We need the deck inside a toy quadcopter that holds the flight cell down and carries the circuit board above it. 100,000 a year; children fit it and take it out by hand.

Datum: middle of the body at the shells' seam, y toward the tail, z up. Four bosses, 3.5 mm across, end at z -0.9, at x ±12.7, y ±10.5. Each has a hole 1.9 deep that lightly grips a 1.5 mm pin. The cell's top is at z -1.55, with a 1 mm foam strip on it that wants a slight squeeze; the strip is 4 wide in x and 20 long in y, centred on the datum.

The board's underside lies at z 1.9 and it is 0.8 thick. It has 1.4 mm holes at (-10.7, -4.6) and (10.7, 4.6), and a tail 9.2 wide that runs to y 20.5. Ribs above press it down at x ±11.1, y ±6.5. Solder tails reach down to z 0.4. A push switch sits at (0, 9), with tails at x ±2.25; allow 10 N on it. Every tenth of a gram counts.

The bosses set the underside at -0.9, which squeezes the foam by 0.35 mm. A 1 mm deck then has its top at 0.1, so the solder tails clear it by 0.3 mm. ABS at that thickness carries the board and holds a light press fit, but needs the cell's backing against a finger's push; at this volume it is injection moulded.

Four ears reach the bosses and carry 1.5 mm pins, 1.7 long, that point down. Parted at its top face, the mould needs no slides.

The board rests on rails 1.8 high. Four stand at x ±11.1 under the ribs that press from above, so the board is gripped there and not bent. One more, 1.2 wide, stands under the switch between its tails and passes the finger's push to the deck. The deck can't bear that alone: 10 N midway between bosses 25.4 apart puts 5 N on each side. Where the 2 x 1 mm bar behind the slots leaves the tongue, 9.55 from the boss, that makes 48 N mm, or 143 MPa, and ABS yields at about 40. It comes to rest on the foam and the cell instead, after 0.65 mm at most. The narrow stretches behind the slots do most of that bending; if they did all of it, the bar would see about 36 MPa, only just under yield. A tongue 6.3 wide runs to y 21 and supports the board's tail. Two 1.2 mm pegs locate the board in its 1.4 mm holes.

Eight slots of 2.8 x 9.2 remove about 198 mm³, or 0.2 g.

The model, in CadQuery:

```python
"""Perforated plate. Holds the cell down and carries the flight board."""

import cadquery as cq

WALL = 1.0
DOWEL_D = 1.5
DOWEL_L = 1.7
PLATE_W, PLATE_L, PLATE_Z = 23.6, 24, -0.9
EAR_X, EAR_Y, EAR_D = 12.7, 10.5, 3
PLATE_TAB_W, PLATE_TAB_Y = 6.3, 21
PLATE_SLOTS_X, PLATE_SLOT_W, PLATE_SLOT_L, PLATE_SLOT_Y = (3.6, 8.5), 2.8, 9.2, 5.4
BOARD_Z = 1.9
BOARD_T = 0.8
BOARD_TOP = BOARD_Z + BOARD_T
PEGS = ((-10.7, -4.6), (10.7, 4.6))
PEG_D = 1.2
REST_X, REST_Y, REST_L = 11.1, 6.5, 4.5  # the board is gripped here
KEY_Y = 9


def four(x, y):
    return [(sx * x, sy * y) for sx in (1, -1) for sy in (1, -1)]


def level(z):
    return cq.Workplane("XY", origin=(0, 0, z))


def rounded(points, width, length, radius, z0, z1):
    """Blocks with rounded upright edges, from z0 to z1."""
    return level(z0).pushPoints(points).rect(width, length).extrude(z1 - z0).edges("|Z").fillet(radius)


top = PLATE_Z + WALL
slots = [place for x in PLATE_SLOTS_X for place in four(x, PLATE_SLOT_Y)]
ears = (
    level(PLATE_Z)
    .pushPoints([(0, EAR_Y), (0, -EAR_Y)])
    .slot2D(2 * EAR_X + EAR_D, EAR_D)
    .extrude(WALL)
)
dowels = (
    level(top)
    .pushPoints(four(EAR_X, EAR_Y))
    .circle(DOWEL_D / 2)
    .extrude(-(WALL + DOWEL_L))
    .faces("<Z")
    .chamfer(0.25)
)
pegs = (
    level(top)
    .pushPoints(PEGS)
    .circle(PEG_D / 2)
    .extrude(BOARD_TOP + 0.1 - top)
    .faces(">Z")
    .chamfer(0.2)
)

plate = (
    level(PLATE_Z)
    .rect(PLATE_W, PLATE_L)
    .extrude(WALL)
    .union(ears)
    .union(rounded([(0, PLATE_TAB_Y / 2)], PLATE_TAB_W, PLATE_TAB_Y, 1, PLATE_Z, top))
    .cut(rounded(slots, PLATE_SLOT_W, PLATE_SLOT_L, 1.1, PLATE_Z, top))
    .union(dowels)
    # rails under the board
    .union(rounded(four(REST_X, REST_Y + 1 - REST_L / 2), 1.3, REST_L, 0.4, top, BOARD_Z))
    .union(rounded([(0, PLATE_TAB_Y - 1)], PLATE_TAB_W - 1, 1.2, 0.3, top, BOARD_Z))
    .union(rounded([(0, KEY_Y)], 1.2, 4, 0.3, top, BOARD_Z))
    .union(pegs)
)

result = plate
```
